- What the angler holds to wind a big saltwater fly reel. It spins freely on a fixed post.
- Datum: the flat seat at the post's foot, 14.5 mm across.
- The post is stainless, 5.85 mm in diameter, and rises 14.3 mm from the seat. A screw on its end has a head 7.6 mm across and 2.2 mm high, which keeps the knob on.
- Fingers pull up to 60 N sideways, often wet, cold or slimy.
- In a run the knob whirls backward with the spool, so it must not be sharp or heavy; a counterweight balances it.
- The reel's case leaves 40 mm above the seat.
- Salt water, sand and no oiling. 400 a year.

Wet fingers slide off a plain cylinder, so the knob narrows to a 12.9 mm waist and swells to a 16.6 mm bulb about 24 mm from the seat. It is 31 mm long, within the 40 mm allowed.

Acetal turned from rod suits it: it runs on stainless steel without oil, doesn't corrode and is light, which keeps the counterweight small.

The bore is 6 mm for the 5.85 mm post and 14 mm long, so the knob has 0.15 mm of play across and 0.3 mm along, and the tight screw cannot clamp it. With 60 N at the bulb, the bore's edge sees 60 / (5.85 × 14) × (1 + 6 × 17 / 14) = 6 MPa. Beyond the bore an 8.4 mm mouth takes the screw's head deep inside, away from the hand, and lets a key reach it. Where the mouth begins, near the waist, the wall is still about 2.4 mm.

The part in FreeCAD (millimetres):

```python
"""Handle knob."""

import math

import FreeCAD as App
import Part
from FreeCAD import Vector

GRIP_L, GRIP_BASE_R, GRIP_BULB_R, GRIP_MOUTH_D = 31, 7.3, 8.3, 8.4
GRIP_BORE = 6
GRIP_BORE_L = 14
GRIP_SIDE = [(GRIP_BASE_R, 0), (GRIP_BASE_R, 2.5, 20), (5.9, 12.5, 35), (9.3, 27.6, GRIP_BULB_R), (4.6, GRIP_L)]


def rounded(outline):
    """A polygon whose corners are rounded where a point has a third number."""
    points = [Vector(point[0], 0, point[1]) for point in outline]
    edges = []
    last = points[0]
    for i in range(1, len(points)):
        corner = points[i]
        radius = outline[i][2:]
        if radius:
            r = radius[0]
            back = (points[i - 1] - corner).normalize()
            ahead = (points[(i + 1) % len(points)] - corner).normalize()
            half = back.getAngle(ahead) / 2
            reach = r / math.tan(half)
            start, end = corner + back * reach, corner + ahead * reach
            middle = corner + (back + ahead).normalize() * (r / math.sin(half) - r)
            edges.append(Part.LineSegment(last, start).toShape())
            edges.append(Part.Arc(start, middle, end).toShape())
            last = end
        else:
            edges.append(Part.LineSegment(last, corner).toShape())
            last = corner
    edges.append(Part.LineSegment(last, points[0]).toShape())
    return Part.Face(Part.Wire(edges))


grip = rounded([(0, 0), *GRIP_SIDE, (0, GRIP_L)]).revolve(Vector(0, 0, 0), Vector(0, 0, 1), 360)
bore = Part.makeCylinder(GRIP_BORE / 2, GRIP_L)
mouth = Part.makeCylinder(GRIP_MOUTH_D / 2, GRIP_L - GRIP_BORE_L, Vector(0, 0, GRIP_BORE_L))
grip = grip.cut(bore.fuse(mouth))

result = grip
Part.show(result)
```
